- Lies inside the foot of a trainer's column and receives the screws that hold the column between two outer plates. One on each side, 1,600 a year.
- Datum: a point on the column's axis. Sizes are across (plus is away from the patient), then up the column.
- Column tube: 46 mm square inside, 2.4 wall.
- M8 screws from outside at (-14.4, 45.7) and (7.9, 10.4), each loaded across by about 1.5 kN.
- An 8 mm pin for a gas spring of 80 N passes at (-2, 30).
- The outer plate has a free 9 mm hole at (-15.5, 18.4).
- A telescoping tube comes down to 54. The middle 25 mm of the tube's width stays free for spring and cables.
- It must stay put while the column is handled loose.

Nobody can hold a nut inside the closed tube, and its 2.4 mm wall is too thin to tap for M8. A loose plate with its own threads solves both.

It is 7.94 mm thick, so each M8 has about one diameter of thread. Two plates still leave 30 mm free between them.

The outline is drawn tightly round the holes. It stays within 21.3 mm of the axis, inside the tube's 23, and ends 52.6 up the column, just below the telescoping tube at its lowest.

An M4 thread at (-15.5, 18.4) takes a small keeper screw through the tube's wall. It holds the plate before the column is mounted, and its head then sits in the outer plate's 9 mm hole. The pin passes freely through an 8.3 mm hole.

Mild steel is laser-cut, then drilled and tapped. The same piece turned over serves the other side.

The model, in CadQuery:

```python
"""Nut plate, drawn as it stands in the trainer: X away from the patient, Y up from the floor.

The brief's datum is COLUMN_FOOT, from which the column leans COLUMN_LEAN degrees toward the patient. STRUT_PIN alone is given in the brief's sizes.
"""

import math
import cadquery as cq

HEAVY = 7.94
COLUMN_FOOT, COLUMN_LEAN = (0, 482), 33
NECK_SCREWS, NECK_KEEPER = ((-37, 512.5), (1, 495)), (-23, 489)
STRUT_PIN = (-2, 30)
PIVOT_HOLE = 8.3


def polar(r, angle, centre=(0, 0)):
    return (centre[0] + r * math.cos(math.radians(angle)), centre[1] + r * math.sin(math.radians(angle)))


def tangents(circles):
    """The straights of a closed line led leftward round circles (x, y, r)."""
    spans = []
    for a, b in zip(circles, [*circles[1:], circles[0]]):
        way = math.degrees(math.atan2(b[1] - a[1], b[0] - a[0]) - math.asin((b[2] - a[2]) / math.dist(a[:2], b[:2])))
        spans.append((polar(a[2], way - 90, a), polar(b[2], way - 90, b)))
    return spans


def outline(circles):
    """A closed wire of straights and tangent arcs."""
    spans = tangents(circles)
    line = cq.Workplane("XY").moveTo(*spans[0][0])
    for (_, end), (onward, _) in zip(spans, [*spans[1:], spans[0]]):
        line = line.lineTo(*end).tangentArcPoint(onward, relative=False)
    return line.close()


pin = polar(STRUT_PIN[1], COLUMN_LEAN + 90, polar(STRUT_PIN[0], COLUMN_LEAN, COLUMN_FOOT))
plate = (
    outline([(*NECK_SCREWS[0], 6.9), (*NECK_KEEPER, 5.8), (*NECK_SCREWS[1], 10), (-15, 520, 8)])
    .extrude(HEAVY)
    .pushPoints(NECK_SCREWS).circle(8 / 2).cutThruAll()
    .pushPoints([NECK_KEEPER]).circle(4 / 2).cutThruAll()
    .pushPoints([pin]).circle(PIVOT_HOLE / 2).cutThruAll()
)

result = plate
```
